At both ends of a machine's table slide, the belt channel must be closed and the long cover above it held up; 600 pieces a year are needed. Heights count from the deck's surface: the bed's end face is 100 mm wide and reaches 8 mm up, with M3 threads at 4.5 mm, 93 mm apart, while the cover's end is 120 mm wide, from 17 to 30 mm up, with M3 threads at 25 mm, 110 mm apart. The deck's left half ends 52.5 mm from the bed's middle; to bare the wiring it is lifted 8 mm and drawn out forward, past this piece. A hand leaning on the cover near one end puts 100 N on that end.

Everything this piece touches lies in one plane, so it is a flat plate: 3 mm aluminium, cut by laser with its four holes, tumbled until its edges are rounded to about 0.3 mm, and anodised.

Its outline follows the two neighbours. The upper part is 120 mm wide, flush with the cover's sides and top. Below the cover it narrows to 104 mm, which still laps the bed by 2 mm at each side and lets the deck's left half pass with 0.5 mm to spare. It widens only above 10 mm, clear of that half when lifted. The lower edge stands 0.2 mm above the deck. An M3 screw has as much play in its 3.4 mm hole, so the plate is held clear of the deck while the screws are tightened. At 1 N m each presses with about 1.7 kN and holds some 250 N by friction, which keeps the plate there.

The 100 N runs down in the plate's own plane, from two M3 screws to the two below, or 50 N a screw. Strength therefore asks for little. The lower holes are the tightest place, with 2.6 mm of metal between their 3.4 mm bore and the edge. The upper corners are rounded to 1.5 mm, because hands pass them when the table is loaded.

CAD program (CadQuery, mm):

```python
"""Y end plate. x is its thickness, y runs across the bed, and z runs up from the belt channel's floor, 31 mm below the deck's surface."""

import cadquery as cq


def grid(across, along):
    return [(a, b) for a in across for b in along]


def pair(size):
    return (-size / 2, size / 2)


CLEARANCE = {3: 3.4, 4: 4.5, 5: 5.5, 6: 6.6, 8: 9}
DECK_Z = 128
CROSS = (30, 20)
CROSS_Z = 81
WEB = 6
BED_W = 100
COVER_W, COVER_Z, END_T = 120, (48, 61), 3
BED_END_SCREWS, COVER_END_SCREWS = grid(pair(93), (35.5,)), grid(pair(110), (56,))


def both_sides(half):
    """A symmetric section from its right half."""
    return half + [(-y, z) for y, z in half[::-1]]


deck = DECK_Z - (CROSS_Z + CROSS[1] / 2 + WEB) + 0.2

result = (
    cq.Workplane("YZ")
    .polyline(both_sides([
        (COVER_W / 2, COVER_Z[1]),
        (COVER_W / 2, COVER_Z[0] - 3),
        (BED_W / 2 + 2, COVER_Z[0] - 5),
        (BED_W / 2 + 2, deck),
    ]))
    .close()
    .extrude(END_T)
    .edges("|X and (not <Z)")
    .fillet(1.5)
    .faces(">X")
    .workplane(origin=(0, 0, 0))
    .pushPoints(BED_END_SCREWS + COVER_END_SCREWS)
    .hole(CLEARANCE[3])
)
```
